Join a gear motor to a worm gearbox, please; both are bought and their faces don't match. Everything is centred on the common shaft axis.

Gearbox: square flange 70 × 70, four M5 threads at the corners of a 57 square, and a worm whose 12 mm keyed bore runs from 0.5 to 22 inside the face. Motor: 56 in diameter, pilot 30 × 2, four M5 threads on a 45 circle, facing the middles of the flange's sides, shaft 26 long. At least 18 mm of the shaft should sit in the worm.

The motor's rated torque is 2.8 N m, and the pair sits inside a robot's hull that gets shaken on stairs. The fitter must be able to take the motor off with the gearbox in place. Two a year.

Both hole patterns fit side by side on the 70 mm square, so one flat plate does the job. It is laser-cut from 6061 and then drilled and countersunk.

Thickness is the real choice, since every millimetre comes off the shaft's grip in the worm. Six leaves 20 mm of shaft beyond the plate, 19.5 of it in the worm, and is deep enough to sink an M5 countersunk head.

The motor screws go in from the gearbox side, and their heads must lie flush there or the plate won't seat. The four corner screws go in from the motor side. They stand 40.3 from the axis, so their 8.5 heads clear the motor's body by 8 and a key reaches them. Motor and plate then come off together.

A 30.2 bore centres the motor by its pilot, and the corner holes are a plain 5.5.

The model, in CadQuery:

```python
"""Flipper motor adapter."""

import cadquery as cq

CLEAR = {3: 3.4, 4: 4.5, 5: 5.5, 6: 6.6, 8: 9}  # clearance holes
PILOT = 0.1
MOTORS = {42: (42, 44, 56, 10, 22, 22, 35, 4), 56: (56, 52, 74, 12, 26, 30, 45, 5), 62: (62, 60, 98, 14, 39, 40, 52, 5)}
WORMS = {30: (30, 40, 57, 40, 28, 14, 55, 65, (54, 44), 55, 55, 47, 4), 40: (40, 50, 71.5, 50, 35.5, 18, 60, 75, (70, 60), 70, 70, 57, 5)}
ADAPTER_T = 6


def make_motor_adapter(box, motor):
    *_, side, screws, thread = WORMS[box]
    *_, pilot, circle, screw = MOTORS[motor]
    start = 0 if motor < 62 else 45
    return (
        cq.Workplane("XY")
        .box(side, side, ADAPTER_T, centered=(True, True, False))
        .edges("|Z")
        .fillet(2)
        .faces(">Z")
        .workplane()
        .hole(pilot + 2 * PILOT)
        .rarray(screws, screws, 2, 2)
        .hole(CLEAR[thread])
        .polarArray(circle / 2, start, 360, 4)
        .cskHole(CLEAR[screw], 2 * 1.12 * screw, 90)
    )


result = make_motor_adapter(40, 56)
```
